- Locks the balance slides of a camera gimbal by finger force; loosened and tightened at each camera change.
- Three per gimbal, 450 a year, all alike.
- Two places press on a 12 mm aluminium rod through 3 mm of M3 thread. Each must hold 31 N along the rod.
- One place passes 3.7 mm of M3 thread in a tray's edge and ends in a brass strip's dimple, 3.1 mm wide, 5 mm below the tray's outer face. It must hold a camera plate against 50 N.
- At the tray, a bar lies 7.4 mm below the screw's axis, and the camera's underside 5.6 mm above it. The camera reaches 27 mm out past the tray's outer face. Fingers must still turn the screw.
- Outdoors, often wet. Threads are in anodised aluminium.

One screw for all three places keeps spares simple. It is turned from cold-drawn 303 stainless bar, which cuts cleanly and resists rust, and the head is knurled for wet fingers.

The shank is 32 mm long. On the rods 3 mm sits in thread and 29 mm stays outside. At the tray 5 mm goes in and 27 mm stays out. The head therefore never lands before the tip presses.

The head is 9 mm across and 5 mm high. At the tray it clears the bar by 7.4 - 4.5 = 2.9 mm, and the shank clears the camera by 5.6 - 1.5 = 4.1 mm. A shank of 8 mm would do for the threads, but its head would end 27 - 3 - 5 = 19 mm in under the camera, in a gap of 7.4 + 5.6 = 13 mm, which is too low for thumb and finger to grip and turn it. With 32 mm the whole head stands past the camera's side, where they reach it.

The long shank is easier to bend. On the rods the head's middle stands 29 + 2.5 = 31.5 mm out from the thread. The thread's 2.4 mm core has a section modulus of 1.36 mm3, and cold-drawn 303 yields at about 400 N/mm2, so it bends at 400 x 1.36 / 31.5 = 17 N sideways. That is enough for turning, but nobody should lift the cradle by these heads.

Fingers give such a head about 0.1 N m, so the tip presses with 0.1 / (0.2 x 0.003) = 167 N. With friction of 0.2 at the tip and at the far side of the hole, that holds 67 N, against 31 N on a rod and 50 N at the plate.

The tip has a 0.3 mm chamfer, so it starts easily and enters the dimple.

The part in FreeCAD (millimetres):

```python
"""Thumbscrew M3, from its tip at z = 0 up to its head. Thread and knurl are drawn smooth."""

import FreeCAD as App
import Part
from FreeCAD import Vector

LEAD_IN = 0.5
THUMB_D = 9
THUMB_HEAD = 5
THUMB_LENGTH = 32  # 5 in the tray, and 27 to bring the head out to the camera's side


def half_section(*corners):
    """Half section of a round piece from (diameter, z) corners; a third value chamfers that corner."""
    points, outline = [Vector(c[0] / 2, 0, c[1]) for c in corners], []
    for k, corner in enumerate(corners):
        beside = (points[k - 1], points[(k + 1) % len(points)])
        outline += [points[k] + (p - points[k]).normalize() * corner[2] for p in beside] if len(corner) == 3 else [points[k]]
    return Part.Face(Part.makePolygon(outline + [outline[0]]))


length = THUMB_LENGTH
cone = 0.3

screw = half_section((0, 0), (3, 0, cone), (3, length), (THUMB_D, length, 0.3), (THUMB_D, length + THUMB_HEAD, LEAD_IN), (0, length + THUMB_HEAD)).revolve(Vector(0, 0, 0), Vector(0, 0, 1), 360)

result = screw
Part.show(result)
```
